In a robot joint's brake, a toothed plate is clamped between two discs that turn with the motor shaft. When a pin catches the plate, the shaft slips to rest. Design the disc; both sides use the same one.
- Shaft: 29 mm round with two flats 27.4 mm apart. The disc must slide on along it and turn with it.
- A friction ring, 48 mm outside and 31 mm inside, is glued to one face.
- A disc spring 48 mm across presses one disc with 300 N. The other leans on a circlip 34 mm across.
- Each disc passes on about 2.1 N m; the friction coefficient is 0.35.
- There is room for 1.2 mm of thickness.
- 2,000 a year.

A key or spline would be hard to fit into a disc this thin, but the shaft's flats can drive it directly. The hole copies the shaft with 0.2 mm of play: 29.2 mm round, 27.6 mm across the flats. Under load the disc turns through its play and bears on two corners about 4.5 mm off the middle, so each takes 2.1 / (2 × 0.0045) = 230 N on a narrow edge. Mild steel would bruise there; spring steel keeps its shape.

The outside is 48 mm, so the whole friction ring is backed. The spring presses on the rim, about 4.25 mm outside the ring's mean radius. Were all 300 N met at that mean radius, the disc would cone like a disc spring: 300 × 4.25 / 2π = 203 N mm gives about 170 MPa at the hole's edge. Spring steel bears that, but the disc would dish by 0.2 mm across the ring, so 1 mm of thickness doesn't keep the pressure even. The ring on the spring's side bears mostly near its rim, at up to 24 mm, and the other one near the circlip's edge, at about 17 mm. Together they still slip at about 0.35 × 300 × (0.024 + 0.017) = 4.3 N m, against the 4.2 N m wanted. The disc at the spring may pass on 2.5 N m of that, which puts 280 N on each corner instead of 230 N. The part is one flat outline with one hole, cut by laser from strip and tumbled to take off the burr.

CAD program (build123d, mm):

```python
"""Shoulder friction disc."""

import math
from dataclasses import dataclass
from build123d import *

CUT_PLAY = 0.2
SEAM_GAP = 0.5


@dataclass(frozen=True)
class Seam:
    """Where two links meet: a neck over a spigot, a key in a slot, radial screws through both, a rubber band over their heads."""
    name: str
    d: float
    width: float
    neck: float
    bore: float
    play: float  # so little that the screws clamp the stiff neck on the spigot
    screw: int
    screw_length: int
    count: int  # enough to carry the joint's peak moment by friction
    row: float  # from the neck's root to the screws

    spigot_r = property(lambda seam: (seam.bore - seam.play) / 2)


LARGE = Seam("Shoulder", d=145, width=18, neck=142, bore=130, play=0.06, screw=6, screw_length=16, count=12, row=8)
BEARING_WIDTH = 7
PILOT_DEPTH = 1.5
BACK_WALL = 9
FLAT_DEPTH = 0.8
STAR_LIFT = 3.5
STAR_THICK = 2
DISC_THICK = 1
LINING = 0.5
COIL_LENGTH = 14
PIN_GAP = 0.5
GUIDE_LENGTH = 8
BOARD = 1.6
LOW_STANDOFF = 13
HIGH_STANDOFF = 20
POST_ROOM = 4.5
SENSOR_HEIGHT = 0.9
READ_GAP = 0.4
TRACK_PITCH = 3.6
HEAVY_BUS = ("GND", "+48V")


@dataclass(frozen=True)
class Module:
    """A joint size. Its z runs from the output to the cap, its x through the side port; they meet at the origin."""
    name: str
    seam: Seam
    front: float
    port: float
    top: float
    rim: float
    slant: float
    cap_wall: float
    post_circle: float
    post_angle: float
    wall: float
    post: int
    reader_circle: float
    gear_size: int
    ratio: int
    gear_d: float
    gear_length: float
    gear_flange: float
    spline_width: float
    gear_circle: float
    gear_screw: int
    gear_screw_length: int
    gear_count: int
    gear_grams: int
    ring_d: float
    race_d: float
    race_width: float
    tilt: int
    pilot_d: float
    out_circle: float
    out_screw: int
    out_screw_length: int
    web: float
    plate: float
    shaft: int
    shaft_bore: int
    tube: int
    bearing: int
    seal_d: int
    nose_seal_d: int
    clip_thick: float
    clip_groove: float
    clutch_d: int
    spring_thick: float
    spring_newtons: int
    star_r: float
    tooth: float
    guide: float
    pole_pairs: int
    pole_width: float
    stator_d: int
    stator_bore: int
    stack: float
    end_turn: float
    stator_grams: int
    rotor_grams: int
    motor_torque: float
    amps: float
    ohms: float
    lead_angle: float
    bus: tuple
    rated: int
    peak: int

    r = property(lambda j: j.seam.d / 2)
    nose = property(lambda j: -j.front - j.seam.width)
    gear_front = property(lambda j: -j.front - SEAM_GAP - PILOT_DEPTH)
    gear_back = property(lambda j: j.gear_front + j.gear_length)
    gear_seat = property(lambda j: j.gear_back + j.plate)
    pitch_d = property(lambda j: round(j.gear_size * 2.54))
    bearing_back = property(lambda j: j.gear_back + 1 + BEARING_WIDTH)
    core_front = property(lambda j: j.gear_seat + j.end_turn + 2)
    core_back = property(lambda j: j.core_front + j.stack)
    wall_front = property(lambda j: j.core_back + j.end_turn + 1.5)
    deck = property(lambda j: j.wall_front + BACK_WALL)
    encoder_level = property(lambda j: j.deck + LOW_STANDOFF)
    ring_level = property(lambda j: j.encoder_level + BOARD + SENSOR_HEIGHT + READ_GAP)
    drive_level = property(lambda j: j.deck + HIGH_STANDOFF)
    post_top = property(lambda j: j.drive_level + BOARD + j.post)
    board_r = property(lambda j: j.r - j.wall - 1)
    reader_r = property(lambda j: j.post_circle / 2 - POST_ROOM)
    guide_start = property(lambda j: j.star_r + PIN_GAP)
    coil_start = property(lambda j: j.guide_start + j.guide)
    coil_end = property(lambda j: j.coil_start + COIL_LENGTH)
    clutch_floor = property(lambda j: j.deck + STAR_LIFT - LINING - DISC_THICK)
    clip_level = property(lambda j: j.deck + STAR_LIFT + STAR_THICK + LINING + DISC_THICK)
    cup_floor = property(lambda j: j.gear_front + j.race_width)
    register_d = property(lambda j: j.pitch_d + 7)
    land_d = property(lambda j: j.shaft_bore + 3)
    tip_d = property(lambda j: j.land_d - (2.5 if j.land_d > 20 else 2))  # DIN 3760
    track_d = property(lambda j: 2 * j.pole_pairs * j.pole_width / math.pi)
    code_d = property(lambda j: round(j.track_d + TRACK_PITCH))
    spring_height = property(lambda j: round(1.85 * j.spring_thick, 1))
    relief = property(lambda j: round(0.4 * j.wall, 1))
    channel_floor = property(lambda j: j.r - j.wall - 5.5)


SHOULDER = Module("Shoulder", LARGE, front=90, port=80, top=81, rim=56.5, slant=15, cap_wall=2.5, post_circle=122, post_angle=45,
                  wall=5, post=32, reader_circle=80,
                  gear_size=32, ratio=120, gear_d=138, gear_length=54, gear_flange=45, spline_width=12, gear_circle=125, gear_screw=6, gear_screw_length=60,
                  gear_count=12, gear_grams=3700, ring_d=113, race_d=104, race_width=19, tilt=510, pilot_d=80, out_circle=55, out_screw=10, out_screw_length=20,
                  web=8, plate=5, shaft=30, shaft_bore=23, tube=22, bearing=6806, seal_d=37, nose_seal_d=34, clip_thick=1.5, clip_groove=27.6,
                  clutch_d=48, spring_thick=0.65, spring_newtons=300, star_r=29.5, tooth=8, guide=GUIDE_LENGTH, pole_pairs=64, pole_width=1.28,
                  stator_d=106, stator_bore=62, stack=27, end_turn=8, stator_grams=1450, rotor_grams=430, motor_torque=3.4, amps=20, ohms=0.1,
                  lead_angle=-72, bus=(HEAVY_BUS, HEAVY_BUS), rated=281, peak=430)


def half_section(points):
    with BuildSketch(Plane.XZ) as sketch:
        Polygon(*points, align=None)
    return sketch.sketch


def turn(*points, mode=Mode.ADD):
    """Revolves an outline of (radius, z) about z."""
    revolve(half_section(points), Axis.Z, mode=mode)


def ring(outside, inside, z0, z1, mode=Mode.ADD):
    turn((inside / 2, z0), (outside / 2, z0), (outside / 2, z1), (inside / 2, z1), mode=mode)


def two_flats(j, play, z):
    """The section of the rotor shaft's ends."""
    with BuildSketch(Plane.XY.offset(z)) as sketch:
        Circle((j.shaft - 1 + play) / 2)
        Rectangle(j.shaft, j.shaft - 1 - 2 * FLAT_DEPTH + play, mode=Mode.INTERSECT)
    return sketch.sketch


j = SHOULDER

with BuildPart() as part:
    ring(j.clutch_d, 0, 0, DISC_THICK)
    extrude(two_flats(j, CUT_PLAY, 0), DISC_THICK, mode=Mode.SUBTRACT)

result = part.part
```
